The control panel on a garden robot needs a face that covers the joint round its display and holds the display's pane down. Measure from the pane's centre, x to the right, y away from the user.

The pane is 90 by 42 mm with 2 mm corners and stands 0.5 mm above its own rim, which is 96 by 47. Six keys, each 14 by 12 mm with 5 mm corners, come up at (-42, -38), (-14, -38), (14, -38), (42, -38), (59, 5) and (69, -13). The panel's flat top is 216 by 114 mm with 38 mm corners, centred at (0, -5); its edge is rounded by about 3 mm. The panel gets a recess to suit your outline.

Rain, sun and wet fingers. The surface should feel flush. 10,000 a year.

A flush face over a pane that stands 0.5 mm proud means a sheet exactly that thick, adhesive included: 0.375 mm of film and about 0.125 mm of adhesive. Polycarbonate film with adhesive on its back covers the joint and bonds pane and panel in one step. It must be a UV-stabilised outdoor grade, because plain polycarbonate yellows and turns brittle in the sun. It is cut on a steel-rule die, which costs little at this volume and can cut all seven openings in the same stroke.

The outline is 196 by 94 mm with 30 mm corners. It stays at least 9 mm inside the panel's edge, clear of the rounding, so that no corner of the film lies where it would be peeled up.

The display opening is 90.6 by 42.6 mm with 2.3 mm corners, 0.3 mm larger than the pane on each side. The film therefore laps the pane's rim by 2.2 to 2.7 mm and holds it down. A steel-rule die holds a size to about ±0.25 mm, so the opening is at least 90.35 mm wide and goes over the 90 mm pane. With only 0.1 mm on each side, 90.2 mm could come out as 89.95 mm and not go over it. The key openings are 0.3 mm larger all round, so the keys don't rub. The bridge between the two keys beside the display is 6.5 mm. The narrowest is the 6.4 mm from the display opening to the nearest key, wide enough to handle and to stick.

The model, in build123d:

```python
"""Overlay. The centre of the display's pane lies at (0, -217), and the film's underside at z = 0; x and y point as in the brief."""

import math
from build123d import *

ADD = Mode.ADD
CUT = Mode.SUBTRACT
ASIDE = Mode.PRIVATE
DRAFT = 1
OVERLAY, OVERLAY_T = (196, 94, 30, 0, -223), 0.5
DISPLAY_W, DISPLAY_L, DISPLAY_Y = 90, 42, -217
KEYS, KEY_W, KEY_L = [(-42, -255), (-14, -255), (14, -255), (42, -255), (59, -212), (69, -230)], 14, 12


def rise(run, degrees):
    return run * math.tan(math.radians(degrees))


def oblong(w, h, r=0, u=0, v=0):
    return [(u + i * w / 2, v + j * h / 2, r) for i, j in ((1, -1), (1, 1), (-1, 1), (-1, -1))]


def anticlockwise(corners):
    area = sum(a[0] * b[1] - a[1] * b[0] for a, b in zip(corners, [*corners[1:], corners[0]]))
    return [(*c, 0)[:3] for c in (corners if area > 0 else corners[::-1])]


def legs(corners):
    """Each corner with its radius and the directions in which the outline comes and goes."""
    corners = anticlockwise(corners)
    points = [Vector(u, v) for u, v, _ in corners]
    return [(p, c[2], (p - points[k - 1]).normalized(), (points[(k + 1) % len(points)] - p).normalized()) for k, (p, c) in enumerate(zip(points, corners))]


def grown(corners, by):
    """The outline moved outward."""
    out = []
    for p, r, come, go in legs(corners):
        q = p + Vector(come.Y + go.Y, -come.X - go.X) * (by / (1 + come.dot(go)))
        out.append((q.X, q.Y, r and max(r + by * math.copysign(1, come.cross(go).Z), 0.5)))
    return out


def outline(corners):
    """A face from corners (u, v) or (u, v, radius)."""
    ends, edges = [], []
    for p, r, come, go in legs(corners):
        back = rise(r, come.get_angle(go) / 2)
        ends.append((p - come * back, p + go * back, come))
    for (start, end, come), following in zip(ends, [*ends[1:], ends[0]]):
        if (end - start).length > 1e-6:
            edges.append(Edge.make_tangent_arc(start, come, end))
        if (following[0] - end).length > 1e-6:
            edges.append(Edge.make_line(end, following[0]))
    return Face(Wire(edges, sequenced=True))


def pad(corners, start, end, draft=DRAFT, mode=ADD, on=Plane.XY):
    """Extrudes an outline from one level of a plane to another; it narrows on the way by the draft."""
    if draft < 0:
        corners, start, end, draft = grown(corners, rise(abs(end - start), -draft)), end, start, -draft
    face = on.offset(start) * outline(corners)
    if face.normal_at().dot(on.z_dir) * (end - start) < 0:
        face = -face
    solid = Solid.extrude_taper(face, on.z_dir * (end - start), draft) if draft else Solid.extrude(face, on.z_dir * (end - start))
    if mode != ASIDE:
        add(solid, mode=mode)
    return solid


def key_outline(key, by=0):
    return grown(oblong(KEY_W, KEY_L, 5, *key), by)


with BuildPart() as overlay:
    pad(oblong(*OVERLAY), 0, OVERLAY_T, 0)
    pad(oblong(DISPLAY_W + 0.6, DISPLAY_L + 0.6, 2.3, 0, DISPLAY_Y), 0, OVERLAY_T, 0, CUT)  # goes over the pane even if the die cuts 0.25 small
    for key in KEYS:
        pad(key_outline(key, 0.3), 0, OVERLAY_T, 0, CUT)

result = overlay.part
```
